Under the hub of a spraying drone hang two batteries and, below them, the spraying module; one part holds both. From the mast's axis, with x toward the tail, eight posts with M4 threads come down at x = ±110, y = ±16 and ±114 mm. The batteries, 244 x 84 x 42 mm and 1.95 kg each, lie lengthwise at x = 0, y = ±65, on 2 mm foam pads glued to the part. They are pushed in from the nose by hand, must stop at the right place, and are held by 25 mm straps.

The 5 kg module hangs on four M4 screws in a 200 x 150 mm rectangle centred at x = -20; its lid lies 5 mm below the part. A 4 mm breather tube comes down between the batteries. A hard landing counts as 3.5 g. Forty a year are needed.

Everything here hangs on a flat face, so I cut it from 2 mm sheet and bend only what must stand up. 5052-H32 takes the 2 mm inside radius without cracking.

Two tabs at the tail, 40 mm wide and 16 mm high, stop the batteries at x = 122. The nose end stays open for loading. Four 30 x 3 mm slots beside each battery let two straps go round it and under the tray.

The module's pattern gets 7.1 mm holes for clinched M4 standoffs, flush on top so that nothing presses into a battery. They fill the 5 mm gap to the lid, so no loose spacers are needed. Such standoffs want 8 mm from their centre to an edge, or the edge bulges as they are pressed in. So the tail windows are 20 mm long and begin at x = 89, 9 mm from the centres of the two holes at x = 80. At 22 mm, as long as those at the nose, they would begin at x = 87 and leave only 7 mm.

A slot of 192 x 26 mm between the batteries passes the breather and ends 14 mm short of the posts. Windows under the batteries save mass. At 40 a year no tooling is needed.

The model, in CadQuery:

```python
"""Battery tray. The packs are pushed in from the nose, up to two bent tabs."""

import math

import cadquery as cq

CLEAR = {3: 3.4, 4: 4.5}
PLATE_T = 2
HOOP_X = 110
SADDLES = [(x, y) for x in (HOOP_X, -HOOP_X) for y in (-114, -16, 16, 114)]
TRAY_ENDS = (-128, 118)
TRAY_W = 244
PACK = (244, 84, 42)
PACK_Y = 65
STOP_W, STOP_H, STOP_BEND = 40, 16, 2  # a tab behind each pack
STRAP_X, STRAP_W, STRAP_T = 58, 25, 1.2
TRAY_WINDOWS = [(0, 70, 56), (-98, 22, 40), (99, 20, 40)]  # under each pack: x, long, wide; the last keeps clear of a standoff
BOX_X = -20
HANGERS = [(x, y) for x in (100, -100) for y in (75, -75)]  # payload face 200 x 150, M4
HANGER_D = 7.1
STOP_X = PACK[0] / 2 - STOP_BEND  # where the tabs' bends begin


def rounded_plate(long, wide, radius):
    return (
        cq.Workplane("XY")
        .box(long, wide, PLATE_T, centered=(True, True, False))
        .edges("|Z")
        .fillet(radius)
    )


def tray_plate():
    tongues = (
        cq.Workplane("XY")
        .pushPoints([(STOP_X / 2, PACK_Y), (STOP_X / 2, -PACK_Y)])
        .rect(STOP_X, STOP_W)
        .extrude(PLATE_T)
    )
    slots = [
        (x, y + dy)
        for y in (PACK_Y, -PACK_Y)
        for x in (STRAP_X, -STRAP_X)
        for dy in ((PACK[1] + STRAP_T) / 2, -(PACK[1] + STRAP_T) / 2)
    ]
    plate = (
        rounded_plate(TRAY_ENDS[1] - TRAY_ENDS[0], TRAY_W, 8)
        .translate((sum(TRAY_ENDS) / 2, 0, 0))
        .union(tongues)
        .pushPoints(SADDLES)
        .circle(CLEAR[4] / 2)
        .cutBlind(PLATE_T)
        .pushPoints([(BOX_X + x, y) for x, y in HANGERS])
        .circle(HANGER_D / 2)
        .cutBlind(PLATE_T)
        .pushPoints(slots)
        .slot2D(STRAP_W + 5, 3)
        .cutBlind(PLATE_T)
    )
    for y in (PACK_Y, -PACK_Y):
        for x, long, wide in TRAY_WINDOWS:
            plate = plate.cut(rounded_plate(long, wide, 6).translate((x, y, 0)))
    return plate.cut(rounded_plate(2 * (HOOP_X - 14), 26, 8))


corner = STOP_BEND + PLATE_T
s = math.sqrt(0.5)
stop = (
    cq.Workplane("XZ")
    .moveTo(STOP_X, 0)
    .threePointArc((STOP_X + corner * s, corner - corner * s), (STOP_X + corner, corner))
    .lineTo(STOP_X + corner, STOP_H)
    .lineTo(STOP_X + STOP_BEND, STOP_H)
    .lineTo(STOP_X + STOP_BEND, corner)
    .threePointArc((STOP_X + STOP_BEND * s, corner - STOP_BEND * s), (STOP_X, PLATE_T))
    .close()
    .extrude(STOP_W / 2, both=True)
)

tray = tray_plate()
for y in (PACK_Y, -PACK_Y):
    tray = tray.union(stop.translate((0, y, 0)))

result = tray
```
